This piece is the digging edge of a toy excavator's bucket, used on sand and small loose objects.

- It sits between two bucket sides 43 mm apart and 2.5 mm thick. Each has a slot 5.3 x 2.5 mm; the slots' middle is the datum.
- The sides end 12.2 mm ahead of the datum. The teeth must reach into a heap before they do.
- Behind, the next bucket panel meets the lip's inner face at 14.1 mm. Sand shouldn't run through the seam.
- A push of 3 N, in or out, may fall on a single tooth.
- The sides' outer faces stay flush, and the piece is fitted without glue.
- Children handle it, so no needle points.
- It is pressed out of the kit's plywood sheet. The three bridges that hold it there leave small stubs on its edge, which mustn't push on the sides or the panel.
- Volume: 20,000 a year.

Ten teeth at 4.3 mm pitch fill the 43 mm width. Each is 4 mm long and ends in a 0.5 mm flat instead of a point. Their roots are 13 mm ahead of the slots and their tips 17 mm, so the teeth stand beyond the sides.

If an outer tooth, the narrowest, takes the full 3 N, its root sees 3 x 4 / 3.6 mm³ = 3.3 MPa, which is light work for 2.5 mm plywood. Longer teeth would break more easily.

The plate runs back 14.0 mm to leave a seam of about 0.1 mm at the panel. One 5.5 mm tab a side grips its 5.3 mm slot and ends flush. The outer teeth have a longer outer flank, running back 7 mm, so that the stubs there stay within the 43 mm; the third stands only 0.1 mm out, in the seam. The laser cuts the teeth with the outline, so they need no extra step.

The part in build123d (millimetres):

```python
"""Bucket lip."""

from math import atan2, cos, degrees, radians, sin
from build123d import *

PLY = 2.5  # basswood craft plywood; the slots are cut to the sheet's true thickness
TAB_LEAD = 0.4  # lead-in on a tab's corners
NIB_R = 0.2  # nibs: the stubs of the bridges to the press-out sheet, near the points below and at the back edge
LIP_NIBS = [(-11, 21), (-11, -21)]
SMALL_TAB = 5.5
BUCKET_GAP = 43
PANEL_R = 22
PANEL_W, PANEL_ANGLE = 16, 45
SEAM = 0.1  # between roof, panels and lip: all three seams are closed alike, too fine for sand
LIP_R, LIP_ANGLE, LIP_TAB_AT, LIP_FRONT = 23, 125, 7.5, 17
TEETH, TOOTH_L, TOOTH_LAND, OUTER_FLANK = 10, 4, 0.5, 7


def lap(radius, step):
    """How far a plate at that radius reaches from its own middle line toward a panel that stands the step further round."""
    return ((radius - PLY / 2) * sin(radians(step)) - PANEL_W / 2 - SEAM) / cos(radians(step))


PANEL_INSIDE = PANEL_R - PLY / 2
PANEL_ANGLES = (PANEL_ANGLE, PANEL_ANGLE + 2 * degrees(atan2(PANEL_W / 2 + SEAM / 2, PANEL_INSIDE)))
LIP_BACK = LIP_TAB_AT + lap(LIP_R, LIP_ANGLE - PANEL_ANGLES[1])


def on_edge(outline, points):
    """The points of the outline that lie nearest to the given ones."""
    return [outline.face().outer_wire().closest_points(Vertex(*p, 0))[0] for p in points]


def tab_corners(outline, *gaps):
    """The outer corners of the tabs that pass through two side plates with that gap."""
    return [v for v in outline.vertices() for gap in gaps if abs(abs(v.Y) - gap / 2 - PLY) < 1e-6]


pitch, root, half = BUCKET_GAP / TEETH, TOOTH_L - LIP_FRONT, BUCKET_GAP / 2
with BuildPart() as lip:
    with BuildSketch() as outline:
        with Locations((root, 0)):
            Rectangle(LIP_BACK - root, BUCKET_GAP, align=(Align.MIN, Align.CENTER))
            with GridLocations(0, pitch, 1, TEETH):
                Polygon((0, -pitch / 2), (0, pitch / 2), (-TOOTH_L, TOOTH_LAND / 2), (-TOOTH_L, -TOOTH_LAND / 2), align=None)
        for side in (-1, 1):  # the outer teeth have a longer outer flank
            corner = [(-LIP_FRONT, half - (pitch - TOOTH_LAND) / 2), (OUTER_FLANK - LIP_FRONT, half), (-LIP_FRONT, half)]
            Polygon(*[(x, side * y) for x, y in corner][::side], align=None, mode=Mode.SUBTRACT)
        Rectangle(SMALL_TAB, BUCKET_GAP + 2 * PLY)
        chamfer(tab_corners(outline, BUCKET_GAP), TAB_LEAD)
        with Locations(*on_edge(outline, LIP_NIBS), (LIP_BACK + SEAM - NIB_R, 0)):
            Circle(NIB_R)
    extrude(amount=PLY)

result = lip.part
```
